At the rear of a small quadcopter, this part carries a GPS module and three antennas, about 4 g together, through crashes at 20 times their weight. It holds on to two knurled upright posts, 3.8 mm across and 24 mm high between two plates. With the datum on the lower plate midway between them and x forward, they stand at y ±8.2 mm. Behind their axes the lower plate ends after 2.5 mm and the upper one after 3.5 mm. Modules measure 16 x 12 x 4.6 to 17 x 12.5 x 5 mm, need open sky, and should lie level when the craft flies about 24 degrees nose down. The video antenna has a 4.5 mm stem. Two receiver antennas in 3 mm tubes should point nearly at right angles to each other and clear the propellers, which sweep 25.4 mm round x 6.5, y ±40.6. All leads run forward between the posts. The yearly need is 500.

A stiff bracket would snap in a crash, so this one is TPU, which bends and also does the fastening. Two sleeves with 3.65 mm bores stretch over the 3.8 mm posts. They are 20.4 mm high, and scallops open them in front at mid-height.

The pocket is 17 x 12.5 x 5 mm and leans back by 23 degrees, so the module is level in fast flight. A hood covers its front by 2.4 mm and a soft catch its rear by 1.8 mm, more than the 1 mm of play of the shortest module. Two ribs press the module down. The lead leaves through the open floor.

The receiver's sockets point 85 degrees apart, and their tubes pass the propellers by 3.4 mm in plan. Each socket narrows 3 mm in to 0.2 mm under its antenna, and so grips it.

The piece is moulded upright with three slides. The slanted sockets would need more, so they are drilled in a jig.

CAD program (build123d, mm):

```python
"""Tail mount.

x and y are as in the brief. z = 0 is the foot of the sleeves, 1.8 mm above the lower plate.
The x in REAR_POST counts from the middle of the craft and is not used here.
"""

from math import cos, radians, sin, tan
from build123d import *

DRAFT = 1
SLOPE = tan(radians(DRAFT))
REAR_POST = (-34, 8.2)
STANDOFF_D = 3.8
SLEEVE_D, SLEEVE_H, BORE_LEAD = 6.4, 20.4, 0.3
SLEEVE_BORE = STANDOFF_D - 0.15  # stretched over the knurl along its whole length
SCALLOP_AT, SCALLOP_R = (8.1, 10), 8
GPS_L, GPS_W, GPS_H = 17, 12.5, 5  # pocket for GPS modules from 16 x 12 x 4.6 up to its own size
GPS_WALL, GPS_FLOOR, GPS_SLOPE, HEEL, HEEL_R = 1.3, 1, 23, (-29.1, 0, -0.6), 2
TRAY_L, TRAY_W, TRAY_H = GPS_L + 2 * GPS_WALL, GPS_W + 2 * GPS_WALL, GPS_H + GPS_FLOOR
HOOD_FROM, HOOD_EDGE, HOOD_T, HOOD_R, HOOD_EDGE_R = 14.3, 15.9, 2.2, 1.5, 1
CATCH_W, CATCH_TIP_W, CATCH_REACH, CATCH_T, CATCH_TIP_T = 6, 5, 1.8, 0.8, 0.5
RIB_Y, RIB_W, RIB_H = 4, 0.9, 0.6  # two ribs under the hood press the module to its floor
FLANK_R, KEEL_DEPTH, KEEL_Y = 7, 12, 3
NECK_L, NECK_H, NECK_Y, NECK_X = 14, 5.2, 4.5, -3.2
WAIST_X, WAIST_Y, WEB_Y, WEB_H = -11.3, 4.8, 9, 14.5
PASSAGE_X, PASSAGE_Y, PASSAGE_H, PASSAGE_MOUTH_H, FLOOR_X = -24.5, 6, 13.5, 15.5, -9  # the way for the GPS and antenna leads
PASSAGE_LEVELS = [(0, 3.4, 3.7), (5.5, 4.2, 5), (SLEEVE_H, 4.2, 5)]  # height, half width at its rear and at the waist
WINDOW_AT, WINDOW_SIZE, WINDOW_R = (-12.6, 4.3), (6.6, 4.3), 1.8
MAST_MOUTH, MAST_RISE, MAST_BORE, MAST_L = (-13.3, 0, 22.5), 50, 4.8, 14
MAST_SECTIONS = [8.2, 7.7, 7.8, 8.6, 9.4, 9.6]  # diameters at even steps, flush along the upper side
HORN_MOUTH, HORN_RISE, HORN_SPLAY, HORN_D, HORN_BORE, HORN_L = (-8.4, 10.8, 18.4), 30, 51, 6.4, 3.2, 10
MAST_STEM, HORN_STEM = 4.5, 3  # the video antenna's stem and the receiver's antenna tubes
SOCKET_GRIP, SOCKET_MOUTH_L, SOCKET_L = 0.2, 3, 14  # behind its mouth each bore is smaller than its antenna
DRILL_POINT = 118  # the slanted sockets are drilled after moulding
MOUTH_R, MAST_BLEND = 0.5, 2
TRAY = Plane(Location(HEEL, (0, -GPS_SLOPE, 0)))
TRAY_SIDE = Plane(TRAY.origin, x_dir=TRAY.x_dir, z_dir=(0, -1, 0))
ON_BASE = (Align.CENTER, Align.CENTER, Align.MIN)


def outline(corners):
    """A face through corners (x, y, radius)."""
    with BuildSketch(mode=Mode.PRIVATE) as shape:
        with BuildLine():
            Polyline([corner[:2] for corner in corners], close=True)
        make_face()
        for x, y, radius in corners:
            if radius:
                fillet(shape.vertices().sort_by_distance((x, y, 0))[0], radius)
    face = shape.face()
    return face if face.normal_at().Z > 0 else -face


def both_sides(corners):
    """The corners of the left half, followed by their mirror images."""
    return corners + [(x, -y, radius) for x, y, radius in reversed(corners) if y]


def socket_plane(mouth, rise, splay, side=1):
    """The mouth of an antenna socket; z points out of it, aft and up, and x to its lower side."""
    x, y, z = mouth
    rise, splay = radians(rise), radians(splay)
    out = Vector(-cos(splay), side * sin(splay), 0)
    up = Vector(0, 0, 1)
    return Plane((x, side * y, z), x_dir=out * sin(rise) - up * cos(rise), z_dir=out * cos(rise) + up * sin(rise))


MAST = socket_plane(MAST_MOUTH, MAST_RISE, 0)
HORNS = [socket_plane(HORN_MOUTH, HORN_RISE, HORN_SPLAY, side) for side in (1, -1)]
SOCKETS = [(MAST, MAST_BORE, MAST_STEM - SOCKET_GRIP), *((horn, HORN_BORE, HORN_STEM - SOCKET_GRIP) for horn in HORNS)]
SLEEVES = [(0, side * REAR_POST[1]) for side in (1, -1)]


def lead_passage():
    """From under the GPS pocket forward between the webs, where it has no floor."""
    with BuildPart(mode=Mode.PRIVATE) as room:
        loft([Pos(Z=z) * outline(both_sides([(PASSAGE_X, rear, 0), (WAIST_X, waist, 0), (0, PASSAGE_Y, 0)])) for z, rear, waist in PASSAGE_LEVELS], ruled=True)
        with BuildSketch(Plane.XZ):
            Polygon((PASSAGE_X, GPS_FLOOR + (FLOOR_X - PASSAGE_X) * SLOPE), (FLOOR_X, GPS_FLOOR), (FLOOR_X, 0), (0, 0),
                    (0, PASSAGE_MOUTH_H), (WAIST_X, PASSAGE_H), (PASSAGE_X, 3 * GPS_FLOOR), align=None)
        extrude(amount=TRAY_W, both=True, mode=Mode.INTERSECT)
    return room.part


def hull_section(along, height, top_y):
    """Square to the tray: upright walls, which curve in to the keel below."""
    half = [(height, top_y, HOOD_EDGE_R), (GPS_FLOOR, TRAY_W / 2, FLANK_R), (-KEEL_DEPTH, KEEL_Y, 0)]
    return Plane(TRAY.from_local_coords((along, 0, 0)), x_dir=TRAY.z_dir, z_dir=-TRAY.x_dir) * outline(both_sides(half))


def tail_body():
    """The tail mount as it leaves the mould, with its antenna sockets still shut."""
    hood_h, pocket_front = TRAY_H + HOOD_T, GPS_WALL + GPS_L
    with BuildPart() as tail:
        # The hull: a sloping tray that rises to a hood and narrows to the neck
        loft([hull_section(0, hood_h, TRAY_W / 2), hull_section(TRAY_L, hood_h, TRAY_W / 2), hull_section(TRAY_L + NECK_L, NECK_H, NECK_Y)], ruled=True)
        with BuildSketch(TRAY_SIDE):
            add(outline([(-GPS_WALL, TRAY_H, 0), (HOOD_FROM, TRAY_H, HOOD_R), (2 * HOOD_EDGE - HOOD_FROM, hood_h + HOOD_T, 0), (-GPS_WALL, hood_h + HOOD_T, 0)]))
        extrude(amount=TRAY_W, both=True, mode=Mode.SUBTRACT)
        fillet([edge for edge in tail.faces().sort_by(Axis(TRAY.origin, TRAY.x_dir))[0].edges() if abs(edge.center().Y) > 1], HEEL_R)

        # The middle socket, which flares into it
        for n, d in enumerate(MAST_SECTIONS):
            with BuildSketch(MAST.offset(-MAST_L * n / (len(MAST_SECTIONS) - 1))):
                with Locations(Location(((d - MAST_SECTIONS[0]) / 2, 0), 180)):
                    Circle(d / 2)
        loft()
        fillet(tail.edges(Select.NEW), MAST_BLEND)
        fillet(tail.faces().sort_by_distance(MAST.origin)[0].edges(), MOUTH_R)
        split(bisect_by=Plane.YZ.offset(NECK_X), keep=Keep.BOTTOM)

        # Webs, side sockets and sleeves
        extrude(outline(both_sides([(WAIST_X, WAIST_Y, 0), (0, WEB_Y, 0)])), WEB_H)
        for horn in HORNS:
            with BuildSketch(horn):
                Circle(HORN_D / 2)
            extrude(amount=-HORN_L, taper=-DRAFT)
            fillet(tail.faces().sort_by_distance(horn.origin)[0].edges(), MOUTH_R)
        split(bisect_by=Plane.XY)
        add(lead_passage(), mode=Mode.SUBTRACT)
        with BuildSketch(Plane.XY.offset(WEB_H)):
            with Locations((NECK_X, 0)):
                Rectangle(SLEEVE_D, 2 * PASSAGE_Y, align=(Align.MIN, Align.CENTER))
        extrude(amount=SLEEVE_H, mode=Mode.SUBTRACT)
        with Locations(SLEEVES):
            Cylinder(SLEEVE_D / 2, SLEEVE_H, align=ON_BASE)

        # GPS pocket, open between the hood and a catch at its rear
        with BuildSketch(TRAY_SIDE):
            Polygon((GPS_WALL, GPS_FLOOR), (pocket_front, GPS_FLOOR), (pocket_front, TRAY_H), (HOOD_EDGE, TRAY_H), (HOOD_EDGE, hood_h), (GPS_WALL, hood_h), align=None)
        extrude(amount=GPS_W / 2, both=True, mode=Mode.SUBTRACT)
        for side in (1, -1):
            with BuildSketch(TRAY_SIDE.offset(side * RIB_Y)):
                Polygon((HOOD_EDGE, TRAY_H), (HOOD_EDGE + RIB_H, TRAY_H - RIB_H), (pocket_front, TRAY_H - RIB_H), (pocket_front, TRAY_H), align=None)
            extrude(amount=RIB_W / 2, both=True)
        tip = GPS_WALL + CATCH_REACH
        with BuildPart():
            with BuildSketch(TRAY_SIDE):
                Polygon((0, TRAY_H), (tip, TRAY_H), (tip, TRAY_H + CATCH_TIP_T), (GPS_WALL, TRAY_H + CATCH_T), align=None)
            extrude(amount=CATCH_W / 2, both=True)
            with BuildSketch(TRAY.offset(TRAY_H)):
                add(outline(both_sides([(0, CATCH_W / 2, 0), (tip, CATCH_TIP_W / 2, 0)])))
            extrude(amount=CATCH_T, mode=Mode.INTERSECT)

        # Side windows, and the scallops in the sleeves
        with BuildSketch(Plane.XZ):
            with Locations(WINDOW_AT):
                RectangleRounded(*WINDOW_SIZE, WINDOW_R)
            with Locations(SCALLOP_AT):
                Circle(SCALLOP_R)
        extrude(amount=REAR_POST[1] + SLEEVE_D, both=True, mode=Mode.SUBTRACT)

        # The sleeves' bores
        with Locations(-Plane.XY):
            with Locations(SLEEVES):
                CounterSinkHole(SLEEVE_BORE / 2, SLEEVE_BORE / 2 + BORE_LEAD, SLEEVE_H, counter_sink_angle=90)
    return tail.part


with BuildPart() as tail:
    add(tail_body())
    for mouth, bore, grip in SOCKETS:
        with Locations(mouth):
            Hole(bore / 2, SOCKET_MOUTH_L)
            Hole(grip / 2, SOCKET_L)
        with Locations(mouth.offset(-SOCKET_MOUTH_L)):
            step = (bore - grip) / 2 / tan(radians(DRILL_POINT / 2))
            Cone(grip / 2, bore / 2, step, align=(Align.CENTER, Align.CENTER, Align.MAX), mode=Mode.SUBTRACT)

result = tail.part
```
